Two a year, one for each leg of a walking robot, and the same part should fit left and right. It carries the ankle servo's holder and spreads the robot's weight on the floor.

Datum: on the top face, under the middle of the holder's length, in the ankle's middle plane.

- The holder covers 29 mm to each side, 12.6 mm ahead and 24.4 mm behind.
- It is held by M3 screws 24.75 mm to each side, in line with the datum and 10 mm behind it. Nothing may stand below the sole.
- A 1 mm rubber strip will be glued under each long edge.
- The other foot's datum is 91.5 mm away. Keep 20 mm between the feet, and stay under 150 mm in length.

On one leg the weight line wanders 22 mm ahead and behind, and 16 mm toward the other foot. Allow 14 N anywhere on the edge. Flat indoor floors.

The weight line sets the size. A plate 65 mm wide puts its edge 32.5 mm from the datum, twice the 16 mm of wander, and leaves 26.5 mm between the feet. It reaches 68 mm ahead and 58 mm behind, so there is room to stop in mid-stride.

It is cut flat by laser from 2 mm 5052-H32, with no folds. With 14 N on the toe, the weakest section is the row of holes 23 mm ahead, where 32 mm of width is left: 14 × 45 / (32 × 2² / 6) = 30 MPa, far below yield at 160 MPa.

Six holes of 16.5 mm save about 7 g. All of them lie clear of the holder's base. The four screw holes are countersunk from the sole to 6.3 mm, so the heads don't stand out. The plate is symmetrical from side to side, so it fits either leg.

The model, in build123d:

```python
"""Foot plate: sole on z = 0, toe toward -y. The brief's datum is straight above the origin, on the top face at z = 2."""

from build123d import *

SHEET = 2
M3_CLEAR = 3.4
U_WIDTH = 56
TAB_PITCH = (49.5, 10)
IDLER_W = 4
IDLER_FLANGE_T = 0.9
SHIM = 0.5
IDLER_GAP = SHIM + IDLER_W - IDLER_FLANGE_T - SHEET  # between the holder's back and the bracket that swings round it
PATTERN_Y = U_WIDTH / 2 - SHEET - IDLER_GAP  # from the holder's back to the ankle's middle plane
FOOT_W, FOOT_TOE, FOOT_HEEL, FOOT_R = 65, 68, 58, 10  # toe and heel from the ankle's middle
FOOT_HOLE, FOOT_HOLE_PITCH = 16.5, 26
FOOT_HOLE_ROWS = (-49, -23, 37)
SINK_D = 6.3
WING_HOLES = [(x * TAB_PITCH[0] / 2, PATTERN_Y - y) for x in (-1, 1) for y in (0, TAB_PITCH[1])]
FOOT_HOLES = [(x * FOOT_HOLE_PITCH / 2, y, FOOT_HOLE) for x in (-1, 1) for y in FOOT_HOLE_ROWS]
FOOT_SCREWS = [(x, PATTERN_Y - y) for x, y in WING_HOLES]


def circles(holes, plane=Plane.XY):
    with BuildSketch(plane) as sketch:
        for x, y, d in holes:
            with Locations((x, y)):
                Circle(d / 2)
    return sketch.sketch


with BuildPart() as foot:
    with BuildSketch():
        with Locations((0, (FOOT_HEEL - FOOT_TOE) / 2)):
            RectangleRounded(FOOT_W, FOOT_TOE + FOOT_HEEL, FOOT_R)
    extrude(amount=SHEET)
    extrude(circles(FOOT_HOLES), SHEET, mode=Mode.SUBTRACT)
    with Locations(*[Location((x, y, 0), (180, 0, 0)) for x, y in FOOT_SCREWS]):
        CounterSinkHole(M3_CLEAR / 2, SINK_D / 2, counter_sink_angle=90)

result = foot.part
```
